Between a sheet-metal floor and the 96-way connector beneath it there is a 5 mm gap to fill, so that the connector meets its socket at the right height. The connector's flange is 95 x 11 mm, with M2.5 screws 45 mm to each side of its middle. Three rows of 32 pins, 2.54 mm apart both ways and 0.6 mm square, pass up through the gap and are already soldered to a board above when this part goes in from the front. Mating pushes the connector up with 90 N. Quantity: 1,500 a year.

The pins are held at both ends of the gap, by the board and by the connector, so a closed frame could never be fitted. The spacer is a U: a slot 81 mm long and 11 mm deep, open along one long side, slides round them. Beyond the outer pins it leaves 0.8 mm at each end, and 0.7 mm at the closed side.

Acetal insulates the pins and comes as 5 mm sheet, so thickness needs no machining. The outline, 96 x 15 mm, is laser-cut; the two 2.7 mm screw holes are drilled in a jig. The flange bears on roughly 305 mm², so 90 N gives about 0.3 MPa, which acetal carries without creeping noticeably. A 4 mm bridge joins the two ends.

The part in build123d (millimetres):

```python
"""Connector spacer. Sets the connector down to the host's socket; open to the rear, so that it slides in round the soldered pins."""

import math
from build123d import *

SUB = Mode.SUBTRACT
CONNECTOR_HOLES = 90
SPACER = (96, 15, 5)
CONTACT_SLOT = (81, 7)


def outline(*points):
    """A face through corners (u, v) or (u, v, corner radius)."""
    spots, corners = [Vector(*p[:2]) for p in points], []
    for i, p in enumerate(spots):
        if len(points[i]) == 2:
            corners.append([p])
            continue
        a, b, r = (spots[i - 1] - p).normalized(), (spots[(i + 1) % len(spots)] - p).normalized(), points[i][2]
        half = math.radians(a.get_angle(b)) / 2
        corners.append([p + a * (r / math.tan(half)), p + (a + b).normalized() * (r / math.sin(half) - r), p + b * (r / math.tan(half))])
    edges = []
    for corner, following in zip(corners, corners[1:] + corners[:1]):
        if len(corner) == 3:
            edges.append(Edge.make_three_point_arc(*corner))
        if (corner[-1] - following[0]).length > 1e-6:
            edges.append(Edge.make_line(corner[-1], following[0]))
    face = Face(Wire(edges))
    return face if face.normal_at().Z > 0 else -face


def span(u0, u1, v0, v1, r=0):
    """A rectangle by its edges."""
    return outline(*[(u, v, r) if r else (u, v) for u, v in ((u0, v0), (u1, v0), (u1, v1), (u0, v1))])


def punch(spots, d):
    """Round holes in the open sketch."""
    with Locations(*spots):
        Circle(d / 2, mode=SUB)


with BuildPart() as spacer:
    with BuildSketch():
        RectangleRounded(*SPACER[:2], 1)
        add(span(-CONTACT_SLOT[0] / 2, CONTACT_SLOT[0] / 2, -CONTACT_SLOT[1] / 2, SPACER[1], 0.5), mode=SUB)
        punch([(way * CONNECTOR_HOLES / 2, 0) for way in (-1, 1)], 2.7)
    extrude(amount=SPACER[2])

result = spacer.part
```
